The base of a 570 kg winding machine is a welded steel frame, with a heavy steel table on top. This member spans its width in six places.

1. Four places are between legs, at front and rear, top and bottom. The legs are 50 mm square and their facing sides are 900 mm apart.
2. Two places are under the table, 120 mm either side of its middle, between side members 50 mm high whose facing sides are also 900 mm apart.
3. The upper ones finish level with the leg tops, where the table rests. Sheet panels finish flush with the outer faces of the legs.
4. Worst load: half the machine at mid-span, 570 x 9.81 / 2 = 2.8 kN downward.
5. The frame is powder coated after welding and stands in lint and enamel dust.
6. Quantity: 240 a year.

One length serves all six places, because both pairs of neighbours stand 900 mm apart. I saw it square from 50 x 50 x 3 mm S235 tube. That section is as wide as the legs and as high as the side members, so faces and tops come flush without packing.

Treated as simply supported, the rail sees 2800 x 900 / 4 = 630 N m at mid-span. With the vent hole in the lower wall the section modulus is about 7500 mm³, which gives some 84 MPa against a yield of 235 MPa.

Both ends are welded shut against their neighbours, so the air inside would heat up and blow through the last of the weld. A 5 mm hole through one wall at mid-length lets it out. The rail is fitted with that hole facing into the base or downward, where it is out of sight. Powder coating follows once the frame is welded.

The model, in OpenSCAD:

```openscad
// Long rail.

$fn = 96;

WIDTH = 1000;
TUBE = 50;
TUBE_WALL = 3;
TUBE_R = 4;
VENT_D = 5;
BAY_X = WIDTH - 2 * TUBE;
eps = 0.01;

module rectangle(w, h, r) {
    offset(r) offset(delta = -r) square([w, h], center = true);
}

module square_tube(length) {
    linear_extrude(length)
        difference() {
            rectangle(TUBE, TUBE, TUBE_R);
            rectangle(TUBE - 2 * TUBE_WALL, TUBE - 2 * TUBE_WALL, TUBE_R - TUBE_WALL);
        }
}

length = BAY_X;

difference() {
    square_tube(length);
    // vent for welding
    translate([0, -TUBE / 2 - eps, length / 2])
        rotate([-90, 0, 0])
            cylinder(d = VENT_D, h = TUBE_WALL + 2 * eps);
}
```
